Each of the machine's four hoods is held open by one gas strut. This piece carries the strut's ball stud under the hood, so we need 480 a year.

Datum: the stud's axis, in the face that the stud seats on. The hood's top is 1.5 mm steel sheet. Its underside lies 82 mm above the axis and falls by 7 degrees towards the front. The hood's end plate is 14.5 mm behind the seat. A 25 mm square tube crosses under the sheet, and its near side meets the sheet 61.8 mm in front of the axis.

The stud has an M6 thread 10 mm long and takes a nut 5.2 mm high. The ball's centre stands 9 mm off the seat. The strut turns on it parallel to the seat, and when the hood is shut its 15 mm tube begins 31 mm from the ball, so nothing may stand out on that side.

The strut pushes with 200 N, in directions that change with the hood's angle. The hood is painted after welding.

A flat plate suits the swinging strut: even the tube would clear its face by 9 - 7.5 = 1.5 mm. I cut it by laser from 4 mm S235 and weld its upper edge to the hood.

The thin hood sheet is the weak partner, so the lug widens from 24 mm at the bottom to 120 mm at the weld. The upper edge is cut to the hood's 7 degrees and lies against the sheet along its whole length.

The ball stands 11 mm from the plate's middle, so the push twists and bends the plate with 200 N x 11 mm = 2.2 N m. At the stud the plate is 36 mm wide, less the 6.4 mm hole. With 4 mm of thickness the stress would be about 28 MPa even if all of it were bending.

The stud's thread ends 10 mm behind the seat and clears the end plate by 4.5 mm. The hole is drilled in a jig, since its place sets the hood's opening angle. At 6 mm it would be no wider than the M6 thread, and paint in it would keep the stud out. So I make it 6.4 mm: 0.1 mm of paint all round leaves 6.2 mm, and the hole needs no plug while the hood is painted. Even bare it lets the stud shift by only 0.2 mm. The strut pushes 63 mm from the hinge's axis when the hood is open, so that turns the hood by 0.2 degrees.

CAD program (FreeCAD, mm):

```python
"""Strut lug. Welded under the hood; the origin lies on the ball stud's axis in the middle of the plate, 2 mm behind the seat, and -y is toward the front."""

import math
import FreeCAD as App
import Part
from FreeCAD import Vector

RIGHT = Vector(1, 0, 0)
ROOF_Z = 1435
RIDGE_Y, ROOF_SLOPE = 300, 7  # the top slopes down from here to both ends
HOOD_T = 1.5
HINGE_R = 3.5
STRUT_HOOD = (515, 1325)
HANGER_T = 4


def holes(shape, points, way, d, depth):
    for p in points:
        shape = shape.cut(Part.makeCylinder(d / 2, depth, p, way))
    return shape


def along_x(points, x0, x1):
    corners = [Vector(x0, y, z) for y, z in points]
    face = Part.Face(Part.makePolygon(corners + corners[:1]))
    return face.extrude(RIGHT * (x1 - x0))


SLOPE = math.radians(ROOF_SLOPE)
HINGE_AXIS = Vector(0, -RIDGE_Y, ROOF_Z + HINGE_R)
DOWN_SLOPE, OFF_SLOPE = Vector(0, -math.cos(SLOPE), -math.sin(SLOPE)), Vector(0, -math.sin(SLOPE), math.cos(SLOPE))


def on_slope(run, under=0):
    return HINGE_AXIS + DOWN_SLOPE * run - OFF_SLOPE * (HINGE_R + under)


def slope_z(y, under=0):
    start = on_slope(0, under)
    return start.z + (y - start.y) * math.tan(SLOPE)


y, z = -STRUT_HOOD[0], STRUT_HOOD[1]
lug = along_x([(-12, -12), (12, -12), *[(dy, slope_z(y + dy, HOOD_T) - z) for dy in (60, -60)]], -HANGER_T / 2, HANGER_T / 2)
lug = holes(lug, [Vector(-HANGER_T / 2, 0, 0)], RIGHT, 6.4, HANGER_T)  # for the stud's M6 thread, with room for paint

result = lug
Part.show(result)
```
